A servo turns a jet nozzle through a push rod. This lever passes the motion to the nozzle's hub and limits its travel.

Datum: the swivel axis, with the rod's pin straight up; this is the position at 25° of aft nozzle swing.
- Rod: M3 pin, 50 mm from the axis to match the servo arm.
- Hub: seven M3 screws on a 77 mm circle, the first 25° from the pin, on the side that leads as the nozzle swings aft; a 3 mm dowel opposite that screw.
- Bearing: the lever clamps a ring of 89 mm bore and 92.6 mm outside.
- Tailpipe: 58 mm, fixed, passing through. A packing ring round it, 70 mm outside, must be held in.
- Stops: fixed screw heads, 7 mm across, 56 mm to each side of the axis. They must stop the nozzle at 32° forward and 93° aft.
- A leg hollowed to 52 mm radius lies below.
- Stall torque 7 N m; hot surroundings.
- 50 a year, half left-handed and half right-handed.

All the interfaces lie in one plane, so a flat ring with a nose is enough. It is laser-cut from 3 mm stainless 304, which stands the heat.

The ring is 94 mm across: it covers the 92.6 mm clamping ring and leaves 5 mm to the leg. Its 66 mm bore clears the tailpipe by 4 mm all round but is smaller than the packing, which it keeps in.

The nose reaches 57.5 mm, just past the stop screws' centres, and has an M3 thread for the rod's pin at 50 mm. Its flanks are the stops. From the pin's line they lie at 90 − 68 − 3.6 = 18.4° for the aft stop and 90 − 57 − 3.6 = 29.4° for the forward one, where 3.6° is half the screw head as seen from the axis. At stall a flank presses on its screw with only 7/0.056 = 125 N.

Every hole goes straight through, so one piece turned over serves the other hand.

The model, in OpenSCAD:

```openscad
// Nozzle lever.

$fn = 240;

CLEAR = 3.4;  // M3, ISO 273 medium
STOP_SCREW = 56;  // distance from the lever's axis
STOP_HEAD = 7;  // its head stops the lever
LEVER_T = 3;
LEVER_D = 94;
LEVER_BORE = 66;
LEVER_REACH = 57.5;
HUB_SCREWS = 7;
HUB_PCD = 77;
DOWEL = 3;
ARM = 50;
LEVER_UPRIGHT = 25;  // nozzle angle at which the lever stands upright
NOZZLE_STOPS = [-32, 93];  // 14 degrees or more short of the linkage's dead points

// angles from upright to the arm's two flanks
function flank(stop) = 90 - abs(stop - LEVER_UPRIGHT) - asin(STOP_HEAD / 2 / STOP_SCREW);
forward = flank(NOZZLE_STOPS[0]);
aft = flank(NOZZLE_STOPS[1]);

function polar(radius, angle) = radius * [cos(angle), sin(angle)];

module holes(diameter, count, start) {
    for (k = [0 : count - 1])
        translate(polar(HUB_PCD / 2, start + 360 * k / count))
            circle(d = diameter);
}

module arm() {
    intersection() {
        polygon([
            [0, 0],
            polar(2 * LEVER_REACH, 90 - aft),
            polar(2 * LEVER_REACH, 90 + forward)
        ]);
        circle(r = LEVER_REACH);
    }
}

module lever() {
    linear_extrude(height = LEVER_T)
        difference() {
            union() {
                arm();
                circle(d = LEVER_D);
            }
            circle(d = LEVER_BORE);
            translate([0, ARM]) circle(d = 3);
            holes(CLEAR, HUB_SCREWS, 90 - LEVER_UPRIGHT);
            holes(DOWEL + 0.1, 1, 270 - LEVER_UPRIGHT);  // between two screws, on the outlet's side
        }
}

lever();
```
